- The long member of a fruit-picking arm, between shoulder and elbow castings.
- Each casting has a 94.7 mm spigot, 45 mm long, that enters the tube; their shoulders stand 579 mm apart.
- Each spigot has two M5 threads, 14 and 32 mm from its shoulder, all four in one line along the arm's back.
- On the same line, 190 mm from the shoulder end, an 18 mm snap-in cable socket must fit. Its catches sit 3 mm behind the outer face.
- Bending moment: 200 Nm continuous, 370 Nm peak. The hand is about 1 m beyond the elbow, and the tube's bending should move it by no more than 3 mm at 200 Nm.
- Outdoors, wet.
- Ten a year.

Stiffness matters more than strength here. A stock aluminium tube, 100 mm outside with a 2.5 mm wall, has a second moment of 910 000 mm⁴. At 200 Nm its end tilts by 200 000 × 579 / (69 000 × 910 000) = 1.8 mrad, which, with the tube's own 0.5 mm of sag, moves the hand about 2.4 mm. At 370 Nm the stress is only 20 MPa.

The 95 mm bore leaves 0.15 mm all round the spigots, a good gap for structural adhesive. But a stock tube's bore can be half a millimetre off, and at 94.7 mm or less it won't go over them. So the bore is measured at both ends, and a tight end is bored to 95 mm, 46 mm deep. A bore of 95.5 mm leaves 0.4 mm all round, which takes a gap-filling grade of adhesive. The wall is thin enough for the socket's catches to snap behind it. The tube weighs 1.2 kg.

Apart from boring a tight end, making it is one saw cut to 579 mm and five holes in a drilling jig: four of 5.5 mm for the M5 screws, and one of 18 mm for the socket. They all lie in one line, so the tube is never turned in the jig. The screws hold the joint while the adhesive cures and back it up afterwards.

The part in build123d (millimetres):

```python
"""Upper arm tube."""

from build123d import *

UPPER_ARM = 790
UPPER_TUBE = 100
ARM_TUBE_WALL = 2.5
ROOT_SOCKET = 150
ELBOW_SOCKET = 61
SOCKET_HOLE = 18
CLEAR = {2.5: 2.9, 3: 3.4, 4: 4.5, 5: 5.5, 6: 6.6, 8: 9, 10: 11, 12: 13.5, 16: 17.5}
X = Vector(1, 0, 0)
Y = Vector(0, 1, 0)
HANGING = (Align.CENTER, Align.CENTER, Align.MAX)
CUT = Mode.SUBTRACT


def frame(origin, z, x=None):
    """The place at origin whose z points along z."""
    z = Vector(z).normalized()
    x = Vector(x) if x is not None else X if abs(z.X) < 0.9 else Y
    return Plane(Vector(origin), x - z * x.dot(z), z).location


def drill(places, d, depth=None):
    """Holes from each place down its -z; through everything if no depth is given."""
    with Locations(*places):
        if depth:
            Cylinder(d / 2, depth, align=HANGING, mode=CUT)
        else:
            Cylinder(d / 2, 4000, mode=CUT)


def ring(outside, bore, plane=Plane.XY):
    with BuildSketch(plane) as sketch:
        Circle(outside / 2)
        Circle(bore / 2, mode=CUT)
    return sketch.sketch


UPPER_TUBE_L = UPPER_ARM - ROOT_SOCKET - ELBOW_SOCKET
UPPER_SOCKET_AT = 190


def tube_screws(d, length):
    """Two screws at each end, on the back of the tube."""
    return [frame((x, d / 2, 0), Y) for x in (14, 32, length - 32, length - 14)]


def tube_socket(d, at):
    return frame((at, d / 2, 0), Y)


d = UPPER_TUBE
length = UPPER_TUBE_L
socket = UPPER_SOCKET_AT

with BuildPart() as part:
    extrude(ring(d, d - 2 * ARM_TUBE_WALL, Plane.YZ), length)
    drill(tube_screws(d, length), CLEAR[5], 10)
    drill([tube_socket(d, socket)], SOCKET_HOLE, 10)

result = part.part
```
